Behind a forklift's forks, a plastic pad takes the rearward push of the fork frame, and the frame slides sideways across it. We need the backing that passes this push on to two upright steel hangers.

Datum: the middle of the pad's rear face, x forward, mm. The pad is 122 wide and 110 high, held by two M5 countersunk screws from the front at y ±30, mid-height. The hangers are 20 thick, between y 44 and 64 on either side, and their front edges are upright at x = −20. Above and below the pad there is at least 4 free. Outside the hangers stand two steel cheeks, from y ±65 outward; the hangers swing between them as the forks tilt.

With the rated load the push is 27 kN. It is spread over the pad with the forks centred, and moves up to 50 to one side as they shift. Indoor use; 60 a year.

The push has to cross from the pad to two hangers whose middles are 108 mm apart. I bridge them with one flat plate, laser-cut from S355 and welded to their front edges. At 20 mm it fills the space between hangers and pad exactly, so no spacers are needed. The fillets run along the hangers' inner faces: outside, the cheeks leave only 1 mm, and no weld may stand out there.

With the forks centred, 27 kN over 122 mm of pad is 221 N/mm, which bends the plate with about 0.32 kN m. A section 116 × 20 mm sees 41 MPa. With the forks shifted by 50 mm, the push lands almost straight on one hanger and the bending drops.

The plate is 128 mm wide, level with the hangers' outer faces, and 116 mm high. It therefore stands 3 mm past the pad on every side, and the pad never overhangs. Two M5 threads take the pad's screws.

The model, in OpenSCAD:

```openscad
// Apron plate. Here x = 0 is its rear face, on the hangers; the pad's rear face is at x = 20.

$fn = 96;

SIDES = [-1, 1];
PLATE_T = 20;
HEAVY_T = 25;
FLANGE_T = 20;
WEB_T = 15;
MAST_Y = 400;
ROLLER_GAP = 40;
RAIL_STEP = ROLLER_GAP + WEB_T;
MIDDLE_Y = MAST_Y - FLANGE_T - ROLLER_GAP - WEB_T / 2;
INNER_Y = MIDDLE_Y - RAIL_STEP;
CARRIAGE_Y = INNER_Y - WEB_T / 2 - ROLLER_GAP;
TRACK_GAP = 30;
ARM_GAP = 5;
OUTER_ARM_Y = CARRIAGE_Y - HEAVY_T - TRACK_GAP - HEAVY_T / 2;
INNER_ARM_Y = OUTER_ARM_Y - HEAVY_T - ARM_GAP;
HEAD_Y = INNER_ARM_Y - HEAVY_T / 2 - TRACK_GAP;
HANGER_Y = HEAD_Y - HEAVY_T - 1;
PAD_H = 110;
PAD_PITCH = 60;

PAD_SCREWS = [for (s = SIDES) [s * PAD_PITCH / 2, 0]];

module holes(centres, d) {
    for (c = centres)
        translate(c) circle(d = d);
}

rotate([90, 0, 90])
    linear_extrude(PLATE_T)
        difference() {
            square([2 * HANGER_Y, PAD_H + 2 * 3], center = true);
            holes(PAD_SCREWS, 5);
        }
```
